- Joins a robot's head to its tilt bearings. 60 a year.
- Datum: the tilt axis, at the middle of the yoke that stands inside the head.
- Left: a trunnion's end face 36 mm out, four M2.5 screws on a 7 mm radius. A fixed bracket ends 34 mm out.
- Right: a flanged idler bearing, 16 mm outside, with its seat starting 27 mm out. The yoke ends 24 mm out.
- Right: two fixed 5 mm stop pins, 10 mm ahead of and behind the axis, 22.4 mm below it. The head must meet them at 17°.
- Front: the plate that carries the eyes, its back 51 mm ahead of the axis, with four M3 threads, 11 mm across by 20 mm high, between the eye displays.
- Load: 50 N on an ear in any direction, which puts up to 165 N on one bearing.

Two bearings and one plate ahead of them ask for a U round the yoke. I bend it from a 32 mm strip of 3.04 mm aluminium. Bending would spoil the alignment of holes cut flat, so a jig drills the screw holes and reams the 16 mm bearing seat afterwards, on one line.

The left leg lies on the trunnion and clears the fixed bracket by 2 mm. The right leg starts 3 mm outside the yoke. Both run 20 mm past the axis.

A sideways push of 50 N may fall on one leg, 49 mm from the axis to the web: 50 x 49 x 6/(32 x 3.04²) = 50 MPa. A vertical load of 165 N on one leg twists the web harder: 3 x 165 x 49/(32 x 3.04²) = 82 MPa in shear, where the alloy yields at about 110.

The 32 mm height also makes the stop. With the lower edge 16 mm under the axis, the right leg meets a pin at 17°, and no separate tab is needed.

The model, in build123d:

```python
"""Head frame. A U that straddles the yoke: one leg on the trunnion, the other on the idler bearing."""

import math
from build123d import *

def sin(degrees):
    return math.sin(math.radians(degrees))


def cos(degrees):
    return math.cos(math.radians(degrees))


THICK, PLATE, SHEET, THIN = 6.35, 4.76, 3.04, 1.9
BEND_R = {THICK: 9, PLATE: 5, SHEET: 3.2, THIN: 2}
CLEAR = {2.5: 2.9, 3: 3.4, 4: 4.5, 5: 5.5, 6: 6.6, 8: 9, 12: 13}
CARRIER_X = -54
FRAME_HALF, FRAME_H, FRAME_END, FRAME_SCREWS = 27, 32, 20, (11, 20)  # the screws end between the eye displays
YOKE_HALF = 24
HORN_SCREW_R = 7
IDLER_D = 16
IDLER_SEAT = IDLER_D - 0.01  # K7
TRUNNION_L = 12


def facing(at, way, x=None):
    """A place at a point, its z axis along way."""
    return Plane(at, x_dir=x, z_dir=way).location


def grid(dx, dy, z=0):
    return [Pos(x, y, z) for x in sorted({-dx / 2, dx / 2}) for y in sorted({-dy / 2, dy / 2})]


def ring(r, count, z=0, start=0):
    return [Pos(r * cos(start + k * 360 / count), r * sin(start + k * 360 / count), z) for k in range(count)]


def on(frames, places):
    return [frame * place for frame in frames for place in places]


DOWN = (Align.CENTER, Align.CENTER, Align.MAX)
CARRIER_FRAME = facing((CARRIER_X, 0, 0), (1, 0, 0), (0, 1, 0))
HORN_FACE = facing((0, -YOKE_HALF, 0), (0, -1, 0), (1, 0, 0))
IDLER_FACE = facing((0, YOKE_HALF, 0), (0, 1, 0), (1, 0, 0))


def holes(places, d, depth=None):
    """Holes from each place down its z axis; without a depth, through the piece."""
    with Locations(*places):
        if depth:
            Cylinder(d / 2, depth, align=DOWN, mode=Mode.SUBTRACT)
        else:
            Hole(d / 2)


def bent(plane, points, t, width):
    """A strip of sheet, bent along the middle line through points, and width wide about the plane."""
    with BuildSketch(plane) as strip:
        with BuildLine():
            FilletPolyline(*points, radius=BEND_R[t] + t / 2)
        trace(line_width=t)
    extrude(strip.sketch, width / 2, both=True)


web, left, right = CARRIER_X + 1.5 * SHEET, -YOKE_HALF - TRUNNION_L - SHEET / 2, FRAME_HALF + SHEET / 2
with BuildPart() as frame:
    bent(Plane.XY, [(FRAME_END, left), (web, left), (web, right), (FRAME_END, right)], SHEET, FRAME_H)
    holes(on([CARRIER_FRAME * Pos(0, 0, 2 * SHEET)], grid(*FRAME_SCREWS)), CLEAR[3], SHEET)
    holes(on([HORN_FACE], ring(HORN_SCREW_R, 4, TRUNNION_L + SHEET)), CLEAR[2.5], SHEET)
    holes([IDLER_FACE * Pos(0, 0, 10)], IDLER_SEAT, 10)

result = frame.part
```
